A gripper's air cylinder is open at one end of the body. Design the plug that closes it.

All depths are from the body's end face.

- The mouth is 14.6 mm in diameter and widens to 15.2 mm at the end face, in a cone of 20 degrees to the axis.
- A flat plate is screwed over the end face and covers the plug.
- Air enters through a slot in the bore's wall between 5 and 6.5 mm deep. In one of the gripper's two cylinders an M3 port also opens there, from 4.2 to 7.2 mm deep. The air must reach the piston's crown even when the piston is parked.
- The parked piston rests on a 6 mm rubber disc in the middle of its crown; the disc meets the plug 6 mm deep.
- Up to 8 bar, with a blow from the piston each time it returns to this end.
- It must come out for service and be tight again afterwards. 20,000 a year.

The cover plate already stops the plug from leaving: at 8 bar it carries 0.8 x 167 = 134 N. The plug needs no thread or snap ring to hold it, only a seal and something that stops it from sliding inward. For that I give it a conical rim that lies in the mouth's own lead-in, flush with the end face.

The body is 14.56 mm in diameter and 4.6 mm long, so it ends before the air slot. It covers 0.4 mm of the M3 port's edge, which does no harm: the O-ring's groove ends 3.6 mm deep. A nose of 8 mm diameter reaches on to 6 mm and meets the rubber disc. Round the nose a ring-shaped space stays open, so air reaches the crown at once.

A groove 2 mm wide takes a 1.5 mm O-ring and squeezes it by 0.22 mm. The inner edge is chamfered. It is turned from 7075 bar in one chucking, apart from the cut-off face.

With a blank outer face, the plug couldn't be pulled out for service: it lies flush and the O-ring holds it. Blowing it out with air would shoot it at the fitter. So the outer face has a blind M3 thread in its middle, 3 mm deep, by which a screw can pull the plug. The hole goes 4.5 mm deep with its point, which leaves 1.5 mm of metal under the nose's end. It is cut along with the cut-off face.

The model, in build123d:

```python
"""C bore plug. Stands on z = 0, its outer face."""

import math
from build123d import *

LEAD = 0.3  # lead-in at the mouth of threads and seats
SEAL_LEAD = 20  # degrees of a cone that leads an O-ring in, ISO 3601-2
RUN = 0.04  # running clearance, off the shaft
C_BORE = 14
C_MOUTH = C_BORE + 2 * LEAD
C_CONE = LEAD / math.tan(math.radians(SEAL_LEAD))  # length of a lead-in
C_PLUG, C_PLUG_NOSE, C_PLUG_SEAL = 4.6, (8, 1.4), 2.6  # its rim lies in the mouth's lead-in, under the cover plate
C_GROOVE = (2, 1.28)  # width and depth for a 1.5 cord
C_PULLER = (3, 3, 2.5, 4)  # M3, for a screw that pulls the plug: diameter and depth of the thread, then of its core hole
POINT = 140  # drill point


def span(u0, u1, v0, v1, r=0, mode=Mode.ADD):
    """A rectangle by its limits."""
    with Locations(((u0 + u1) / 2, (v0 + v1) / 2)):
        if r:
            RectangleRounded(abs(u1 - u0), abs(v1 - v0), r, mode=mode)
        else:
            Rectangle(abs(u1 - u0), abs(v1 - v0), mode=mode)


def corners(sketch, *spots):
    return [min(sketch.vertices(), key=lambda v: math.dist((v.X, v.Y), spot)) for spot in spots]


r, (nose, high) = (C_MOUTH - RUN) / 2, C_PLUG_NOSE
d, thread, core, deep = C_PULLER
tip = core / 2 * math.tan(math.radians(90 - POINT / 2))
with BuildPart() as plug:
    with BuildSketch(Plane.XZ) as section:
        Polygon((0, 0), (r + LEAD, 0), (r, C_CONE), (r, C_PLUG), (0, C_PLUG), align=None)
        span(0, nose / 2, 0, C_PLUG + high)
        chamfer(corners(section, (r, C_PLUG)), LEAD)
        span(C_MOUTH / 2 - C_GROOVE[1], C_MOUTH, C_PLUG_SEAL - C_GROOVE[0] / 2, C_PLUG_SEAL + C_GROOVE[0] / 2, mode=Mode.SUBTRACT)
        Polygon((0, 0), (d / 2 + LEAD, 0), (d / 2, LEAD), (d / 2, thread), (core / 2, thread), (core / 2, deep), (0, deep + tip),
                align=None, mode=Mode.SUBTRACT)  # puller thread
    revolve()

result = plug.part
```
